- Links a delivery robot's drive-wheel carrier with the caster ahead of it; both swing together on a pivot.
- Datum: the axle line in plan, and the carrier's top face, which is 28 mm wide and runs from 64 mm ahead to 32 mm behind. It has M6 threads at 0 and 50 mm ahead; the pivot lies under the latter, 35 mm below that face.
- The caster hangs under the same level: 60 mm square plate, M5 holes on a 46 mm square, swivel axis 128 mm ahead, 20 mm trail.
- A jack screw, 24 mm above that level, moves forward from 59 to 47 mm behind the axle. It must tip the rocker by about 4 degrees, with up to 150 N.
- Rubber stops hang 18 mm above the level, 72.5 mm either side of the pivot, and should end the swing near 8 degrees.
- Within 60 mm of the axle, the tyre is 23 mm outboard of the middle and a wall 24 mm inboard.
- The pivot's frame stands from 40 to 60 mm ahead of the axle. The arm runs through its window, which is 30.2 mm wide and ends 35 mm above the level; at assembly the tail goes in through it from the front.
- Caster load: 79 N, three times that in knocks. Yearly need: 2,000.

The caster pushes the arm up and off the carrier, so the arm bends most at its front screw. With the caster swivelled forward the lever is 148 − 50 = 98 mm. In 6 mm steel, 28 mm wide less a 6.6 mm hole, 79 N gives 7,740 / 128 = 60 MPa. A threefold knock gives 181 MPa, against a yield of 235.

Flat S235 does this with laser cutting and one bend. Six millimetres also hold M5 threads for the caster, so no nuts are needed above it.

The arm is 64 mm wide over the caster plate. It tapers to 28 mm between 95 and 70 mm ahead of the axle, to pass through the pivot's frame with 1.1 mm on each side, and between tyre and wall.

The tail is bent up 30 mm, so the jack screw meets a flat face. That face lies 51 mm behind the axle. The screw has 8 mm of free way, then pushes the last 4 mm. At 59 mm above the pivot, that tips the rocker by about 4 degrees. Zinc plating protects the arm from mop water.

The model, in CadQuery:

```python
"""Rocker arm. Reaches from the carrier's top to the front caster; its tail is bent up for the jack screw. The origin is on its underside, over the axle."""

import cadquery as cq

CLEAR = {3: 3.4, 4: 4.5, 5: 5.5, 6: 6.6}  # ISO 273 medium


def pair(*spots):
    """Each spot and its mirror image on the other side."""
    return [(side * x, y) for x, y in spots for side in (1, -1)]


def four(x, y):
    return pair((x, -y), (x, y))


CARRIER_W = 28
CASTER_AT = (125, 128)
CASTER_PLATE = 60
CASTER_PITCH = 46
PIVOT_Y = -50
ARM_T, ARM_NECK, ARM_FLARE, ARM_TAIL, ARM_TAIL_H = 6, -70, -95, 51, 30
ARM_SCREWS = (PIVOT_Y, 0)


def bent(plane, t, start, end, height):
    """The section of a sheet bent up at its end, with an inside radius of one thickness."""
    return (
        cq.Workplane(plane)
        .moveTo(start, 0)
        .lineTo(end - 2 * t, 0)
        .tangentArcPoint((end, 2 * t), relative=False)
        .lineTo(end, height)
        .lineTo(end - t, height)
        .lineTo(end - t, 2 * t)
        .tangentArcPoint((end - 2 * t, t), relative=False)
        .lineTo(start, t)
        .close()
    )


CASTER_HOLES = four(CASTER_PITCH / 2, CASTER_PITCH / 2)
ARM_TAPS = [(x, y - CASTER_AT[1]) for x, y in CASTER_HOLES]


def arm_outline(end):
    """The arm in plan, from the caster's pad back to that end."""
    nose, pad, neck = -CASTER_AT[1] - CASTER_PLATE / 2 - 2, CASTER_PLATE / 2 + 2, CARRIER_W / 2
    return (
        cq.Workplane("XY")
        .polyline([(pad, nose), (pad, ARM_FLARE), (neck, ARM_NECK), (neck, end), (-neck, end), (-neck, ARM_NECK), (-pad, ARM_FLARE), (-pad, nose)])
        .close()
    )


knee = ARM_TAIL - 3 * ARM_T
arm = (
    arm_outline(knee)
    .extrude(ARM_T)
    .edges("|Z and (not >Y)")
    .fillet(8)
    .pushPoints([(0, y) for y in ARM_SCREWS])
    .circle(CLEAR[6] / 2)
    .cutThruAll()
    .pushPoints(ARM_TAPS)
    .circle(2.5)
    .cutThruAll()
    .union(bent("YZ", ARM_T, knee, ARM_TAIL, ARM_TAIL_H).extrude(CARRIER_W / 2, both=True))
)

result = arm
```
